The cross carriage of a small router is a box of two side cheeks and two horizontal plates; this part stands in its middle and passes the X screw's push into the plates. Take the screw axis as datum, y to the rear. The plates' facing sides are at z = -65 and 92, each with a 4.5 mm hole at y = -18 and a 4 mm dowel hole at y = -6; both plates end at y = 1.

The cheeks' inner faces are 17.5 mm either side of the mid-plane. Two 12 mm guide rods pass at z = ±44 without touching. The nut has a 14 mm body 20 long, and a 28 mm flange with four M3 holes on a 21 mm circle; flange and screw heads take 7 mm. The tool slide runs ahead of y = -42, a fixed beam behind y = 26. Thrust is 94 N, 190 N at peak, and about 5 N in fine engraving. Make 400 a year.

The screw pushes square to this plate, so it works as a strip 157 mm high held at both ends. In 15 mm PVC, 40 mm wide, the section beside the nut's bore sees about 4 MPa at 94 N. Simply supported, the strip springs 0.2 mm at that thrust but only 0.01 mm at 5 N, which suits engraving.

Fifteen millimetres also leaves 10 mm to each cheek, enough for the flange with its screw heads on one side and 5 mm of protruding nut on the other. The rods get 16 mm holes, 2 mm clear all round.

Nut seat, rod holes and outline are routed in one set-up. Each end has an M4 thread and a dowel seat, tapped and reamed in a jig. The dowels place the web but stand on one line, about which the screws' 0.25 mm of play, 12 mm away, lets it turn 1.2 degrees. So 10 mm spacers against a cheek, with the guide rods through both cheeks, must hold the web square while its screws are tightened. The upper rear corner is cut back to the top plate's edge.

CAD program (build123d, mm):

```python
"""Carriage web. Carries the lead nut; the rods pass clear through it.

Drawn lying down, with the screw axis through the origin: x here is the brief's y (to the rear), y here is its z (up).
The nut's flange seats on the face z = 0.
"""

from math import sqrt
from build123d import *

PLATE = 15
PITCH = {3: 0.5, 4: 0.7, 5: 0.8, 6: 1.0, 10: 1.5}
TAP_DRILL = {3: 2.5, 4: 3.3, 5: 4.2, 6: 5.0, 10: 8.5}
RUN_OUT = 3  # pitches of pilot hole under a blind thread
THREAD_DEPTH = {3: 9, 4: 11, 5: 12, 6: 15}  # blind threads in the plates
LEAD_IN = 0.5
THICK_R = 6
DOWEL_D = 4
DOWEL_DEPTH = 8
DOWEL_SEAT = DOWEL_D - 0.03
NUT_BODY = 14
NUT_CIRCLE = 21
ROD_PASS = 16
NUT_SEAT = NUT_BODY + 0.2


def square(a, b, x=0, y=0):
    """The four corners of a rectangle of half sizes a and b about (x, y)."""
    return [(x + i * a, y + j * b) for i in (-1, 1) for j in (-1, 1)]


def upright_pair(b, x=0, y=0):
    return [(x, y - b), (x, y + b)]


CENTRE = [(0, 0)]
NUT_HOLES = square(NUT_CIRCLE / sqrt(8), NUT_CIRCLE / sqrt(8))
X_LEVEL, X_ROD_Z = 257, 44
X_RODS = upright_pair(X_ROD_Z)
BEAM_H = 50
BEAM_D = 20
BEAM_Y = 26
BEAM_Z = 200
CHAIN_H = 13
CHAIN_R = 18
CHAIN_LOW = BEAM_Z + BEAM_H / 2 + CHAIN_H / 2
CHAIN_HIGH = CHAIN_LOW + 2 * CHAIN_R
Z_Y = -59
Z_FLOOR = 192
Z_CEILING = 349
TOP_REAR = 60
CHEEK_HALF = 16
CHEEK_JAW = 24
CHEEK_ARM = 15
WEB_FRONT = -24
CHEEK_SCREW_Y = -18
WEB_DOWEL_Y = -6
CHEEK_ENDS = {"-Y": Z_FLOOR - X_LEVEL, "+Y": Z_CEILING - X_LEVEL}
ARM_TOP, ARM_END = CHAIN_HIGH - CHAIN_H / 2 - X_LEVEL, BEAM_Y + BEAM_D
FRAMES = {"+X": ((0, 1, 0), (1, 0, 0)), "-X": ((0, -1, 0), (-1, 0, 0)), "+Y": ((-1, 0, 0), (0, 1, 0)),
          "-Y": ((1, 0, 0), (0, -1, 0)), "+Z": ((1, 0, 0), (0, 0, 1)), "-Z": ((1, 0, 0), (0, 0, -1))}
DOWN = (Align.CENTER, Align.CENTER, Align.MAX)


def on(x, y, z, way="+Z"):
    """A place whose own z points the given way; lying down, its own y stays upright."""
    return Location(Plane((x, y, z), *FRAMES[way]))


def top(points, thickness=PLATE):
    return [on(x, y, thickness) for x, y in points]


def under(points):
    return [on(x, y, 0, "-Z") for x, y in points]


def drill(mouths, d, depth=PLATE):
    with Locations(*mouths):
        Cylinder(d / 2, depth, align=DOWN, mode=Mode.SUBTRACT)


def tap(mouths, size, depth=PLATE):
    """A thread at its major diameter, and the pilot hole that runs on under it."""
    drill(mouths, size, depth)
    drill(mouths, TAP_DRILL[size], depth + RUN_OUT * PITCH[size])


def seat(mouths, d, depth=PLATE):
    """A bore that fits, with its lead-in."""
    drill(mouths, d, depth)
    with Locations(*mouths):
        Cone(d / 2, d / 2 + LEAD_IN, LEAD_IN, align=DOWN, mode=Mode.SUBTRACT)


def dowel_seats(mouths):
    drill(mouths, DOWEL_SEAT, DOWEL_DEPTH)


def nut_seat(mouth_side, thickness=PLATE):
    seat(mouth_side(CENTRE), NUT_SEAT, thickness)
    tap(mouth_side(NUT_HOLES), 3, PLATE if thickness == PLATE else THREAD_DEPTH[3])


def corners(sketch, *points):
    return [sketch.vertices().sort_by_distance((x, y, 0))[0] for x, y in points]


def panel(x0, x1, y0, y1, low_r=0, high_r=0):
    """A rectangle with its two lower and its two upper corners rounded."""
    with BuildSketch() as sketch:
        Polygon((x0, y0), (x1, y0), (x1, y1), (x0, y1), align=None)
        for y, r in ((y0, low_r), (y1, high_r)):
            if r:
                fillet(corners(sketch, (x0, y), (x1, y)), r)
    return sketch.sketch


def carriage_outline(front, throat=False, arm=False):
    """A cheek's throat leaves two jaws that reach forward to the Z plates."""
    (low, high), shoulder = CHEEK_ENDS.values(), CHEEK_HALF - Z_Y - TOP_REAR
    with BuildSketch() as outline:
        Polygon((front, low), (CHEEK_HALF, low), (CHEEK_HALF, high - shoulder), (CHEEK_HALF - shoulder, high), (front, high), align=None)
        if throat:
            add(panel(2 * front, -CHEEK_HALF, low + CHEEK_JAW, high - CHEEK_JAW, 2 * THICK_R, 2 * THICK_R), mode=Mode.SUBTRACT)
        if arm:
            add(panel(0, ARM_END, ARM_TOP - CHEEK_ARM, ARM_TOP))
            fillet(corners(outline, (CHEEK_HALF, ARM_TOP), (CHEEK_HALF, ARM_TOP - CHEEK_ARM)), THICK_R)
    return outline.sketch


def carriage_ends(y, z):
    """A hole in each end of a cheek or of the web."""
    return [on(y, end, z, way) for way, end in CHEEK_ENDS.items()]


with BuildPart() as web:
    extrude(carriage_outline(WEB_FRONT), PLATE)
    drill(top(X_RODS), ROD_PASS)
    nut_seat(under)
    tap(carriage_ends(CHEEK_SCREW_Y, PLATE / 2), 4, THREAD_DEPTH[4])
    dowel_seats(carriage_ends(WEB_DOWEL_Y, PLATE / 2))

result = web.part
```
